A robot's wrist swings in a fork. One prong holds the reducer, whose bearing fixes the axis; this piece supports the wrist from the other prong. Datum: the prong's outer seat, on the axis, z outward. The prong is 7 mm thick there, with a 38 mm bore and four M3 threads on a 47 mm circle at 45°. The seat lies in a round recess of 57 mm. The wrist carries a 6807 ball bearing (35 × 47 × 7 mm) between z = -8.5 and -15.5, and an O-ring of 1.5 mm cord takes up the end play of its inner ring. Two 4 mm motor leads pass through the middle and move as the wrist swings 120° each way. The bearing load is at most 800 N. The two bores may be slightly out of line. Oil mist outside; 200 a year.

The reducer already fixes the axis, so a second tight fit would strain both bearings. The spigot is therefore 37.85 mm in a 38 mm bore: the hub floats by 0.15 mm, finds the axis through the bearing and is tightened last.

It is turned from 7075-T6 and anodised. The journal is 34.97 mm, a sliding fit in the bearing. Its shoulder stops 1.2 mm short of the inner ring, and the O-ring fills that gap under light pressure.

A 29 mm bore gives the moving leads room and leaves a 3 mm wall. At 800 N, 12 mm from the flange, the root of the spigot sees only 9600 / 3490 = 2.8 MPa, so the large bore is affordable. The flange is 56 mm across and 3 mm thick, with four clearance holes for M3.

The part in build123d (millimetres):

```python
"""J5 idle hub."""

import math
from collections import namedtuple
from build123d import *

PX = (1, 0, 0)
PY = (0, 1, 0)
PZ = (0, 0, 1)
BEARING5 = (35, 47, 7)
CLEARANCE = {3: 3.4, 4: 4.5, 5: 5.5, 6: 6.6, 8: 9, 10: 11}
LEAD = 0.5  # lead-in on bores and spigots
WIDE_PLAY = 0.15
SLIP = 0.03
FLOAT = 1.2
J5_SEAT = 48
IDLE_HUB5 = (38, 56, 47, 29)
IDLE_HUB5_T = 3
WRIST_Y = 39.5


def level(z):
    return Plane.XY.offset(z)


def frame(origin, axis, x_dir=None):
    return Plane(origin, x_dir or (PY if abs(axis[0]) > 0.9 else PX), axis).location


def half_section(profile):
    """The sketch of a profile of (diameter, z)."""
    return Face(Wire.make_polygon([(d / 2, 0, z) for d, z in profile]))


def turned(profile, at=Location()):
    return Solid.revolve(half_section(profile), 360, Axis.Z).moved(at)


def stepped(start, outside, inside, lead=LEAD):
    """The profile of a turned piece from its steps (diameter, z where it ends), with a lead-in on every outer corner."""
    run = lambda steps: [p for (d, z), low in zip(steps, [start] + [z for _, z in steps]) for p in ((d, low), (d, z))]
    sharp, profile = run(outside) + run(inside)[::-1], []
    for a, (d, z), b in zip(sharp[-1:] + sharp, sharp, sharp[1:] + sharp[:1]):
        outer = (d - a[0]) * (b[1] - z) - (z - a[1]) * (b[0] - d) > 0
        toward = lambda p: (d + math.copysign(2 * lead, p[0] - d) * (p[0] != d), z + math.copysign(lead, p[1] - z) * (p[1] != z))
        profile += [toward(a), toward(b)] if outer else [(d, z)]
    return profile


def ring(pcd, count, start=0.0, centre=(0, 0)):
    return [(centre[0] + pcd / 2 * math.cos(a), centre[1] + pcd / 2 * math.sin(a)) for a in (math.radians(start + 360 * k / count) for k in range(count))]


def on(plane, points):
    return [plane.from_local_coords(p) for p in points]


Holes = namedtuple("Holes", "kind points out steps pitch cone", defaults=(0, 0))
TIP = math.tan(math.radians(20))  # point of a 140 degree drill


def drilled(points, out, d, thick, sink=None, cone=0):
    return Holes("drilled", points, out, [sink, (d, thick)] if sink else [(d, thick)], 0, cone)


def cutters(*tables):
    """The solids that these holes take away."""
    solids = []
    for holes in (h for table in tables for h in (table.values() if isinstance(table, dict) else [table])):
        first = holes.steps[0][0]
        mouth = first + 2 * holes.cone if holes.kind == "bored" else holes.cone
        profile, top = ([(0, 0.1), (mouth + 0.2, 0.1)], (mouth - first) / 2) if mouth else ([(0, 0.1)], -0.1)
        for d, deep in holes.steps:
            profile, top = profile + [(d, -top), (d, -deep)], deep
        profile.append((0, -deep - (d / 2 * TIP if holes.kind in ("tapped", "reamed") else 0)))
        solids += [turned(profile, frame(p, holes.out)) for p in holes.points]
    return solids


def drill(part, *tables):
    """Cuts holes set by set, as the steps of some lie in others."""
    for holes in (h for table in tables for h in table.values()):
        part = part.cut(*cutters(holes))
    return part


def clear(points, z, m, thick, out=PZ, sink=None):
    """Clearance holes for screws of size m, from the face at z."""
    return drilled(on(level(z), points), out, CLEARANCE[m], thick, sink)


def idle_hub(hub, bearing, reach, thick):
    """A hollow journal on a spigot and a flange. It floats in its bore, finds the axis of the reducer in its bearing, and is tightened last."""
    spigot, flange, _, bore = hub
    return stepped(-reach - bearing[2], [(bearing[0] - SLIP, FLOAT - reach), (spigot - WIDE_PLAY, 0), (flange, thick)], [(bore, thick)])


J5_HUB = idle_hub(IDLE_HUB5, BEARING5, J5_SEAT - WRIST_Y, IDLE_HUB5_T)
J5_HUB_HOLES = {"flange": clear(ring(IDLE_HUB5[2], 4, 45), IDLE_HUB5_T, 3, IDLE_HUB5_T)}
profile = J5_HUB
holes = J5_HUB_HOLES

with BuildPart() as piece:
    revolve(half_section(profile), Axis.Z)

result = drill(piece.part, holes)
```
